Between a drone's plate and its strapped-down 66 g battery, 62 × 28 mm underneath, something must stop the pack sliding and keep it off the hardware. From the plate's centre line (y toward the tail, mm), a screw head 3.5 across and 1.2 high stands at (0, 24.5), a like one at (0, −11.5), and a USB socket 1.1 high with two such heads beside it at y 49; the plate has triangular openings over its electronics with corners (2, −3.5), (11, 6.5), (2, 11.5); (10.5, 11), (10.5, 30), (1.8, 17); and (2, 29), (11, 43.5), (2, 43.5), repeated on the other side. The pack is centred on y 20, every gram counts, and 6,000 are wanted a year.

Grip and height settle this part. EPDM sheet with an adhesive back grips the pack and stays on the plate without fasteners. At 1.5 thick it carries the pack 0.3 above the 1.2 mm screw heads and 0.4 above the USB socket.

The outline is 27 × 52, from y −5.5 to 46.5. That is just narrower than the pack, and it stops short of the front screw head and of the socket's heads. A 4.2 hole clears the head at y 24.5.

Six triangular windows follow the plate's openings. They save weight where there is no plate to stick to, and keep most of the bare adhesive from facing the electronics. One stroke of a steel-rule die cuts outline, windows and hole, and the rounded corners suit bent rule.

The model, in FreeCAD:

```python
"""Battery pad."""

import math
import FreeCAD as App
import Part
from FreeCAD import Vector

BOARD_Y, BOARD_HOLES = 6.5, 25.5  # standard 25.5 square of M2, turned 45 degrees
PAD_T, PAD_HOLE_D = 1.5, 4.2  # the hole clears the controller's rear screw
PAD_EDGE = [(0, -5.5, 0), (13.5, -5.5, 3), (13.5, 46.5, 2), (0, 46.5, 0)]
PAD_WINDOWS = [[(1.6, -3, 1), (10.3, 6.5, 1), (1.6, 11.5, 1)], [(10.3, 10.5, 1), (10.3, 30, 1), (1.6, 17.5, 1)], [(1.6, 28.5, 1), (10.8, 43.3, 1), (1.6, 43.3, 1)]]


def symmetric(half):
    """A whole outline from its left half, which starts and ends on the centre line."""
    return half[1:-1] + [(-p[0], *p[1:]) for p in half[-2:0:-1]]


def flipped(points):
    return [(-p[0], *p[1:]) for p in reversed(points)]


def outline(corners):
    """A face through corners (x, y, radius)."""
    points = [Vector(x, y, 0) for x, y, radius in corners]
    arcs = []
    for i, (x, y, radius) in enumerate(corners):
        corner = points[i]
        back = (points[i - 1] - corner).normalize()
        ahead = (points[(i + 1) % len(points)] - corner).normalize()
        half_angle = back.getAngle(ahead) / 2
        reach = radius / math.tan(half_angle)
        middle = corner + (back + ahead).normalize() * (radius / math.sin(half_angle) - radius)
        arcs.append((corner + back * reach, middle, corner + ahead * reach))
    edges = []
    for arc, following in zip(arcs, arcs[1:] + arcs[:1]):
        edges.append(Part.Arc(*arc).toShape())
        edges.append(Part.makeLine(arc[2], following[0]))
    return Part.Face(Part.Wire(edges))


BOARD_SCREWS = [(dx * BOARD_HOLES / math.sqrt(2), BOARD_Y + dy * BOARD_HOLES / math.sqrt(2)) for dx, dy in ((0, -1), (1, 0), (0, 1), (-1, 0))]

pad = outline(symmetric(PAD_EDGE)).extrude(Vector(0, 0, PAD_T))
cutters = [outline(w).extrude(Vector(0, 0, PAD_T)) for window in PAD_WINDOWS for w in (window, flipped(window))]
cutters.append(Part.makeCylinder(PAD_HOLE_D / 2, PAD_T, Vector(*BOARD_SCREWS[2], 0)))

result = pad.cut(cutters)
Part.show(result)
```
